- Spreads a bolt's load under a hanging plastic tank on a spraying drone.
- The tank is HDPE and hangs on four upright M5 bolts, each with a 9.5 mm button head below.
- Round each bolt is a steel sleeve, 8 mm across, in an 8.4 mm hole that opens to 9 mm at its lower end. The sleeve ends level with the tank's underside and takes the bolt's preload.
- The part lies in a pocket: from the bolt's centre there are 12 mm inward, 14 mm to each side, and open space outward. The pocket's corners have an 8 mm radius, and its walls meet the tank's underside in a 1.5 mm radius.
- Tank, liquid, battery and pump weigh 24.4 kg. At a 2 g landing that is 120 N per bolt, for years in the sun.
- 12,000 a year.

Without this part the bolt's head would hold the tank by a ring only 0.25 mm wide. That is 7 mm² round the hole's mouth, so 120 N would press at about 17 MPa, and HDPE creeps under that.

A plate of 20 x 24 mm fits the pocket with 2 mm to spare to the walls on three sides, and 0.5 mm to the radius at their top. It bears on about 370 mm², or 0.3 MPa. Its corners have a 7 mm radius, to clear those of the pocket.

I cut it by laser from 2 mm 5052 sheet, then tumble and anodise it against the chemicals. The sleeve's end stands on the plate, so the preload runs from head to plate to sleeve, and the plate only overhangs the sleeve by 6 to 8 mm. At that reach 2 mm is stiff enough. The single hole is 5.5 mm, a normal clearance for M5.

CAD program (FreeCAD, mm):

```python
"""Tank tab."""

import FreeCAD as App
import Part
from FreeCAD import Vector

CLEAR = {3: 3.4, 4: 4.5, 5: 5.5}  # ISO 273 medium
PLATE_T = 2

tab = Part.makeBox(20, 24, PLATE_T, Vector(-10, -12, 0))
upright = [e for e in tab.Edges if abs(e.CenterOfMass.z - PLATE_T / 2) < 0.01]
tab = tab.makeFillet(7, upright)
tab = tab.cut(Part.makeCylinder(CLEAR[5] / 2, PLATE_T))

result = tab
Part.show(result)
```
